On a forklift mast, each of two upright lift cylinders, 73 mm in diameter, needs steadying partway up. The same piece must hold the fixed end of a lift chain. Take the cylinder's axis as datum. A cross beam's front face lies 83 mm behind it. The chain's M16 anchor stands 61.6 mm toward the truck's middle and 63 mm behind the axis, and pulls up with 16 kN, or 20 kN if the relief valve opens. A lifting arm slides up past: it has a vertical corner of 28 mm radius, centred 65.6 mm toward the middle and 61 mm ahead. A moving crossbar passes 83 mm ahead, and an upright bar that moves with it passes 68 mm ahead. A fixed tube runs forward from the beam, 48.6 mm to the outer side of the axis. None may touch. Left and right are mirrored; 240 a year.

Both jobs hang from the same beam, so one flat plate does them: 19 mm S355, laser-cut and welded by its rear edge. Being flat, it is simply turned over for the other side.

The chain hole is 17 mm and lies only 20 mm in front of the beam, which keeps the bending small. If just 60 mm of the root carries 20 kN, the stress is 20,000 x 20 / 3,630 = 110 MPa. The cylinder's hole is 74 mm, 0.5 mm clear all round, so it steadies the barrel without clamping it.

The moving arm shapes the inner front corner. A square corner would stand in the arm's way, so it is rounded to 50 mm, which leaves between 6 and 7 mm. Beside the cylinder the plate steps back, so the part under the chain ends well behind the arm. The front edge stays 28 mm clear of the crossbar and 13 mm clear of the upright bar. The thinnest wall round the hole is 10 mm, on the outer side, where the fixed tube is only 1.6 mm away.

CAD program (build123d, mm):

```python
"""Cylinder guide, right side. The lifting arm passes its round corner.

x runs outward from the truck's middle and y forward from its tail; the cylinder's axis stands at MAIN_AT.
"""

import math
from build123d import *

T19 = 19.05
T25 = 25.4
MAST_Y = 1270
MAIN_AT = (480, 1372)
HANGER_X = 369
SHEAVE_R, SHEAVE_MID = 63, 24  # the chain's pitch radius on its pulley, and its middle from the outer face of the plate that carries the pulley
MAIN_CHAIN_X = HANGER_X + T25 + SHEAVE_MID


def outline(points):
    """A flat face through corners (u, v) or (u, v, radius)."""
    edges, ends = [], []
    for before, here, after in zip(points[-1:] + points[:-1], points, points[1:] + points[:1]):
        corner = Vector(*here[:2])
        a, b = (Vector(*before[:2]) - corner).normalized(), (Vector(*after[:2]) - corner).normalized()
        radius, half = (here[2] if len(here) > 2 else 0), math.radians(a.get_angle(b)) / 2
        ends.append((corner + a * (radius / math.tan(half)), corner + b * (radius / math.tan(half))))
        if radius:
            edges.append(Edge.make_three_point_arc(ends[-1][0], corner + (a + b).normalized() * (radius / math.sin(half) - radius), ends[-1][1]))
    edges += [Edge.make_line(p[1], q[0]) for p, q in zip(ends, ends[1:] + ends[:1]) if (p[1] - q[0]).length > 1e-6]
    face = Face(Wire.combine(edges)[0])
    return face if face.normal_at().Z > 0 else -face


def plate(points, t, holes=(), windows=()):
    """A flat piece from z = 0 to t; holes are (diameter, places)."""
    with BuildPart() as piece:
        with BuildSketch():
            add(outline(points))
            for opening in windows:
                add(outline(opening), mode=Mode.SUBTRACT)
            for diameter, places in holes:
                with Locations(*places):
                    Circle(diameter / 2, mode=Mode.SUBTRACT)
        extrude(amount=t)
    return piece.part


TIE_Y = MAST_Y + T19

x, y = MAIN_AT
shape = [(MAIN_CHAIN_X - 30, TIE_Y), (x + 47, TIE_Y), (x + 47, y + 55, 25), (x - 52, y + 55, 50), (x - 52, y - 25), (MAIN_CHAIN_X - 30, y - 25)]

result = plate(shape, T19, [(74, [MAIN_AT]), (17, [(MAIN_CHAIN_X, y - SHEAVE_R)])])
```
